In a small outrunner motor, this part surrounds the magnets, closes their magnetic circuit and holds them against spinning off. From its upper edge downward, an aluminium cap's 8.32 mm spigot fills the first 0.5 mm; a 12-pole magnet ring follows, 8.26 mm outside, 7.3 mm inside, 2.8 mm tall and 0.23 g. The nearest fixed part lies 3.9 mm below the upper edge. Each pole sends a mean of about 0.8 T across the air gap, and a test without a propeller can reach 122,000 rpm. The yearly number is 80,000.

Closing the circuit calls for a magnetic metal, and mild steel S235 is cheap and turns well. The ring is turned from tube in one chucking, then blackened against rust.

The wall thickness follows from the flux. A pole is π x 7.3/12 = 1.9 mm wide, and half its flux goes each way round. A 0.5 mm wall then carries 0.8 x 0.95/0.5 = 1.5 T, which this steel still takes; 0.3 mm would need 2.5 T and saturate. That makes it 9.3 mm outside on an 8.3 mm bore.

The bore is 0.02 mm tight on the spigot and leaves 0.04 mm for the magnets' adhesive. At 3.5 mm long, the wall covers the magnets by 0.2 mm and stays 0.4 mm off the fixed part. At 122,000 rpm the hoop stress is about 38 MPa, magnets included. A 0.15 mm chamfer at the lower end of the bore leads the magnets in.

The model, in CadQuery:

```python
"""Bell wall. Its upper edge is at z = 6.1; z = 0 is the underside of the motor's base."""

import cadquery as cq

BELL_D, BELL_Z, BELL_RIM = 9.3, 2.6, 6.1
BELL_BORE = 8.3
BELL_LEAD_IN = 0.15

wall = (
    cq.Workplane("XY")
    .workplane(offset=BELL_Z)
    .circle(BELL_D / 2)
    .circle(BELL_BORE / 2)
    .extrude(BELL_RIM - BELL_Z)
    .faces("<Z")
    .edges(cq.selectors.RadiusNthSelector(0))
    .chamfer(BELL_LEAD_IN)
)

result = wall
```
